This piece joins a finger's shell to its drive on a haptic glove, and lets the finger bend and sway. Datum: the bending axis; x forward, z up.

- The shell turns on a 2.95 mm pin along the datum. Its central sector is 3.6 mm wide with an 11 mm radius; its side plates are 10.2 mm apart.
- The drive has two lugs, with faces at z = -5.25 and 3.75. They are bored to let a 3 mm upright pin turn at x = -15. Behind them is a flat face at x = -18.7, 9.6 mm wide.
- Sway must end at 10 degrees each way, against that face.
- Bending must end at 0 and 90 degrees. At 0 the sector's radial end face points rearward, 13 degrees below horizontal. At 90 the flat under the shell's root, 3.8 mm from the axis, has turned to 112 degrees from horizontal.
- The pin pushes back with 250 N, 9 degrees below horizontal.
- 600 a year.

Two hinges at right angles and four end stops must fit within 10.2 mm of width. Powder-printed PA12 makes that in one piece, and reaming gives the bores their fit.

Two cheeks, each 2.8 mm thick, straddle the sector with 0.25 mm of play on both faces. The pin presses on them with 250 / (2 x 2.8 x 2.95) = 15 MPa. Their bore is 3.07 mm, so the pin turns.

At the rear, a barrel 8.5 mm high fills the gap between the lugs, less 0.25 mm at each end. Its bore is 2.97 mm: the upright pin is tight here and turns in the lugs, over their longer spread.

The barrel's shoulders are flats 3 mm behind the sway axis. After 10 degrees one of them meets the drive's face.

A web between the cheeks has two faces for the bending stops. One meets the sector's end at 0 degrees, the other the shell's root at 90.

The part in CadQuery (millimetres):

```python
"""Knuckle link."""

import math
import cadquery as cq

WALL, PLAY = 1.2, 0.25
RUN_BORE = 3.07
PRESS_BORE = 2.97
LEAD_IN = 0.3
STRAIGHT = 22  # slope of a shell over a straight finger
BEND = 90
SIDE_PLAY = 10
SHELL_FLOOR = -5
ROOT_HALF = 5.1
EYE_R = 5
SECTOR_RIM = 11
SECTOR_HALF = 1.8
SECTOR_END = 215
SIDE_X, BARREL_R, YOKE_Z, SHOULDER_HALF = -15, 3.3, (-5, 3.5), 4.2
CHEEK = (SECTOR_HALF + PLAY, ROOT_HALF - PLAY)
NOSE_X = -18.7


def block(xs, ys, zs):
    return (
        cq.Workplane("XY")
        .box(xs[1] - xs[0], ys[1] - ys[0], zs[1] - zs[0], centered=False)
        .translate((xs[0], ys[0], zs[0]))
    )


def either(half):
    return -half, half


TRAY_FLOOR = SHELL_FLOOR + WALL


def make_knuckle_link(swing=SIDE_PLAY):
    """Turns sideways on the drive's nose until one of its shoulders meets it, and carries the knuckle's pin and its two stops."""
    angle = math.radians(swing)
    shoulder = SIDE_X - (SIDE_X - NOSE_X - SHOULDER_HALF * math.sin(angle)) / math.cos(angle)
    height = YOKE_Z[1] - YOKE_Z[0]

    barrel = cq.Workplane("XY", origin=(SIDE_X, 0, YOKE_Z[0])).circle(BARREL_R).extrude(height)
    yoke = (
        cq.Workplane("XY", origin=(0, 0, YOKE_Z[0]))
        .polyline([
            (shoulder, SHOULDER_HALF),
            (SIDE_X + 1, CHEEK[1]),
            (0, CHEEK[1]),
            (0, -CHEEK[1]),
            (SIDE_X + 1, -CHEEK[1]),
            (shoulder, -SHOULDER_HALF),
        ])
        .close()
        .extrude(height)
    )
    eye = cq.Workplane("XZ").circle(EYE_R).extrude(CHEEK[1], both=True)
    ramp = (
        cq.Workplane("XZ")
        .polyline([
            (SIDE_X + BARREL_R + 0.5, YOKE_Z[1]),
            (SIDE_X / 2, EYE_R),
            (0, EYE_R),
            (0, YOKE_Z[1]),
        ])
        .close()
        .extrude(CHEEK[1], both=True)
    )
    sector_room = cq.Workplane("XZ").circle(SECTOR_RIM + 0.4).extrude(CHEEK[0], both=True)

    # the sector's end meets this web over a straight finger, the shell's root over a closed one
    web = (
        block((-SECTOR_RIM - 1, 0), either(CHEEK[0]), (YOKE_Z[0], 0))
        .cut(
            block((-15, 0), either(CHEEK[1]), (0, 10))
            .rotate((0, 0, 0), (0, 1, 0), 180 + STRAIGHT - SECTOR_END)
        )
        .cut(
            block(either(15), either(CHEEK[1]), (TRAY_FLOOR, 10))
            .rotate((0, 0, 0), (0, 1, 0), STRAIGHT + BEND)
        )
    )

    return (
        barrel.union(yoke)
        .union(eye)
        .union(ramp)
        .cut(sector_room)
        .union(web)
        .copyWorkplane(cq.Workplane("XZ", origin=(0, -CHEEK[1], 0)))
        .pushPoints([(0, 0)])
        .cskHole(RUN_BORE, RUN_BORE + 2 * LEAD_IN, 90)
        .copyWorkplane(cq.Workplane("XY", origin=(SIDE_X, 0, YOKE_Z[1])))
        .pushPoints([(0, 0)])
        .cskHole(PRESS_BORE, PRESS_BORE + 2 * LEAD_IN, 90)
    )


result = make_knuckle_link()
```
